A laser scanner in a protective hood stands outside two corners of a driverless vehicle. It needs something to stand on.

- Datum: the flat corner face of the body skin, 240 mm wide, and its middle. The hood's foot is 62 mm above the floor.
- The hood is 96 mm wide. Its back is 56 mm from the skin and its front 144 mm.
- Two M5 screws, 78 mm apart and 104 mm from the skin, go in from above, through slots that let the hood be aimed.
- Hood and scanner weigh about 1 kg. Allow for a knock of 200 N downward at the outer edge.
- Nothing may hang lower than the body, 30 mm above the floor.
- It never has to come off.
- Make 40 a year.

A flat plate, welded to the skin along one edge, does the whole job, and it stays well above the lowest permitted line: the underside is 55.6 mm from the floor.

It is laser-cut from 6.35 mm S355. In that thickness the M5 x 10 screws get nearly seven turns of thread, so no nuts are needed under a shelf that is hard to reach. A 200 N knock at the outer edge causes about 37 MPa at the weld line.

At 120 mm wide it stands 12 mm out on each side of the hood, and its 150 mm reach ends 6 mm beyond the hood's front. The plate, not the hood, meets an obstacle first. The two outer corners are rounded to 5 mm. The slots are in the hood, so the shelf needs only two tapped holes.

CAD program (build123d, mm):

```python
"""Low shelf."""

from build123d import *

PLATE = 6.35
SHELF_W = 120
LOW_SHELF = (62, 150, 56)
HOOD_SCREWS = 78
HOOD_SCREW_OUT = 48
CUT = Mode.SUBTRACT


def pair(span, at=(0, 0)):
    return [(at[0] - span / 2, at[1]), (at[0] + span / 2, at[1])]


def holes(d, points):
    """Round holes in the current sketch."""
    with Locations(*points):
        Circle(d / 2, mode=CUT)


def shelf(reach, stand_off):
    """A scanner's shelf, welded to the skin at y = 0; z = 0 is its top."""
    with BuildPart() as plate:
        with BuildSketch():
            Rectangle(SHELF_W, reach, align=(Align.CENTER, Align.MAX))
            fillet(vertices().group_by(Axis.Y)[0], 5)
            holes(5, pair(HOOD_SCREWS, (0, -stand_off - HOOD_SCREW_OUT)))
        extrude(amount=-PLATE)
    return plate.part


result = shelf(*LOW_SHELF[1:])
```
